In a cutting head, this part lies between an air-driven plunger and the blade holder below it. The plunger's 7.97 mm shank passes through on the axis, and its 9.97 mm shoulder pushes down with up to 87 N. The holder's neck, 30 x 14 mm, has two M4 threads 20 mm apart. Round the neck, in a space 8 mm high, moves a slider 7.9 mm high whose corners reach 32.5 mm from the axis; a spring ball pushes it up with 9 N, and this part must keep it in. The slider's knob, a 9 mm ball, is centred 37 mm from the axis and, with the slider down, 4 mm below the neck's top, and must stay free. There is 8.5 mm of height above the neck; 120 a year.

Besides passing the plunger's thrust to the neck, the part is the slider's roof. A round disc covers the slider in both of its positions, and turning it from 6061-T6 bar is the simplest way to make it. At 70 mm diameter it reaches 2.5 mm past the slider's corners.

The knob limits it from outside. The spring lifts the slider by its 0.1 mm of play against the disc, and the knob's centre then lies 3.9 mm below the neck's top. A sharp lower rim would lie 4.38 mm from the centre of a ball of 4.5 mm radius; the 0.5 mm chamfer gives 0.13 mm of clearance. The disc is 7 mm thick, which leaves 1.5 mm under the head. The bore of 8.2 mm clears the shank, and its small lead-in still leaves the shoulder a ring of about 17 mm², or 5 MPa. Both screws are sunk into the top.

CAD program (build123d, mm):

```python
"""Holder disc."""

from build123d import *

CLEAR = {2.5: 2.9, 3: 3.4, 4: 4.5, 5: 5.5, 6: 6.6, 8: 9}
SINK = 2.24  # ISO 10642 head, in thread diameters
LEAD_IN = 0.5
DISC_D, DISC_T, DISC_BORE, DISC_SCREWS = 70, 7, 8.2, (-10, 10)
UP = (0, 0, 1)
ADD = Mode.ADD
CUT = Mode.SUBTRACT


def outline(corners, plane=Plane.XY):
    """A sketch through corners (x, y) or (x, y, radius)."""
    with BuildSketch(plane) as sketch:
        Polygon(*[c[:2] for c in corners], align=None)
        for x, y, radius in (c for c in corners if len(c) > 2):
            fillet(sketch.vertices().sort_by_distance((x, y, 0))[0], radius)
    return sketch.sketch


def turned(profile, points=((0, 0, 0),), way=UP, mode=ADD):
    """A profile (radius, height) revolved about an axis through each point."""
    solid = revolve(outline(profile, Plane.XZ), Axis.Z, mode=Mode.PRIVATE)
    add([Plane(p, z_dir=way).location * solid for p in points], mode=mode)


def drill(points, face, d, depth, mouth=0):
    """Holes into the face that looks along face; mouth is the diameter of a countersink or lead-in."""
    top = [(mouth / 2, 0), (d / 2, (d - mouth) / 2)] if mouth else [(d / 2, 0)]
    turned([(0, 0), *top, (d / 2, -depth), (0, -depth)], points, face, CUT)


def clear(points, face, m, depth, sunk=False):
    drill(points, face, CLEAR[m], depth, SINK * m if sunk else 0)


r = DISC_D / 2
with BuildPart() as disc:
    turned([(0, 0), (r - LEAD_IN, 0), (r, LEAD_IN), (r, DISC_T - LEAD_IN), (r - LEAD_IN, DISC_T), (0, DISC_T)])
    drill([(0, 0, DISC_T)], UP, DISC_BORE, DISC_T, DISC_BORE + 0.6)
    clear([(x, 0, DISC_T) for x in DISC_SCREWS], UP, 4, DISC_T, sunk=True)

result = disc.part
```
